Backbone of the sweeping brush behind a farm robot. Sideways distances count from its middle, heights from its underside.

- Rear face: a strip-brush holder 522 mm long is screwed on with M5 at 0 and 248 mm each side, and two props at 149 and 168 mm each side, all at height 18. These screws go in from behind only.
- A steel plate 312 mm wide is welded to the rear face from height 27 upward. It hangs the whole brush from two uprights, whose lower ends are at height 37.
- Below: a plastic ski, 500 x 45 mm, on M4 screws 220 mm to each side, 3 mm behind the middle, with nuts on top.
- When the ski rides up a sill it can lift the robot's tail with 265 N, at one end.
- Wet litter and dung. 100 a year.

I fold a channel from 2 mm S235, which welds to the steel plate and stands knocks. It opens upward, so that a spanner reaches the ski's nuts, and its flat rear wall takes both the brush holder and the plate.

It is 514 mm long, just inside the holder's ends, and 43 mm wide to back the ski. At 36 mm high it stays 1 mm under the uprights and gives the plate a 9 mm lap for its weld.

The seven holes in the rear wall are 6.4 mm, for M5 nuts clinched in from inside. The screws can then be changed from behind with one tool. Two 4.5 mm holes in the floor take the ski's screws.

With 265 N at the ski's end, 94 mm beyond the plate, the channel bends with 25 N·m over about 1,260 mm³, or 20 MPa.

The part in build123d (millimetres):

```python
"""Brush carrier."""

from build123d import *

CLEAR = {2: 2.4, 3: 3.4, 4: 4.5, 5: 5.5, 6: 6.6, 8: 9}
CLINCH = {4: (5.4, 7.9, 2), 5: (6.4, 8.7, 2), 6: (8.7, 11, 4)}  # shank, body, height
SKIN = 2
CARRIER = (514, 43, 36)
CARRIER_Z = 41
SKID_SCREWS = [(s * 220, -3) for s in (-1, 1)]
HOLDER_SCREW_X, HOLDER_SCREW_Z = (-248, 0, 248), 59
STAY_SCREW_X = (149, 168)
DOWN = (Align.CENTER, Align.CENTER, Align.MAX)
SIDES = (-1, 1)


def face_at(origin, normal, x_dir=None):
    """The plane through origin that looks along normal."""
    return Plane(origin=origin, x_dir=x_dir or ((0, 1, 0) if abs(normal[0]) == 1 else (1, 0, 0)), z_dir=normal)


def holes(plane, points, d, depth):
    """Plain holes, or threads at their major diameter, into the face that lies in plane."""
    with Locations(plane), Locations(*points):
        Cylinder(d / 2, depth, align=DOWN, mode=Mode.SUBTRACT)


def bent(points, t, r):
    """Section of sheet t thick, lying left of the path through points, with inside radius r at each corner."""
    path = [Vector(p) for p in points]
    normals = [(b - a).normalized().rotate(Axis.Z, 90) for a, b in zip(path, path[1:])]
    back = [p + (a + b) * (t / (1 + a.dot(b))) for p, a, b in zip(path, normals[:1] + normals, normals + normals[-1:])]
    with BuildSketch() as section:
        Polygon(*path, *back[::-1], align=None)
        for p, q, a, b in zip(path[1:], back[1:], normals, normals[1:]):
            for corner, radius in zip((q, p) if a.cross(b).Z > 0 else (p, q), (r, r + t)):
                fillet(section.vertices().sort_by_distance(corner)[0], radius)
    return section.sketch


def horseshoe(width, leg, t, outer_r):
    """Section of a wall that opens toward +y; the outside of its end lies on y = 0."""
    return bent([(-width / 2, leg), (-width / 2, 0), (width / 2, 0), (width / 2, leg)], t, outer_r - t)


def carrier_screws():
    return [*HOLDER_SCREW_X, *(s * x for s in SIDES for x in STAY_SCREW_X)]


length, width, height = CARRIER
with BuildPart() as carrier:
    extrude(Plane.YZ * horseshoe(width, height, SKIN, 2 * SKIN), length / 2, both=True)
    holes(face_at((0, -width / 2, HOLDER_SCREW_Z - CARRIER_Z), (0, -1, 0)), [(x, 0) for x in carrier_screws()], CLINCH[5][0], SKIN)
    holes(Plane.XY.offset(SKIN), SKID_SCREWS, CLEAR[4], SKIN)

result = carrier.part
```
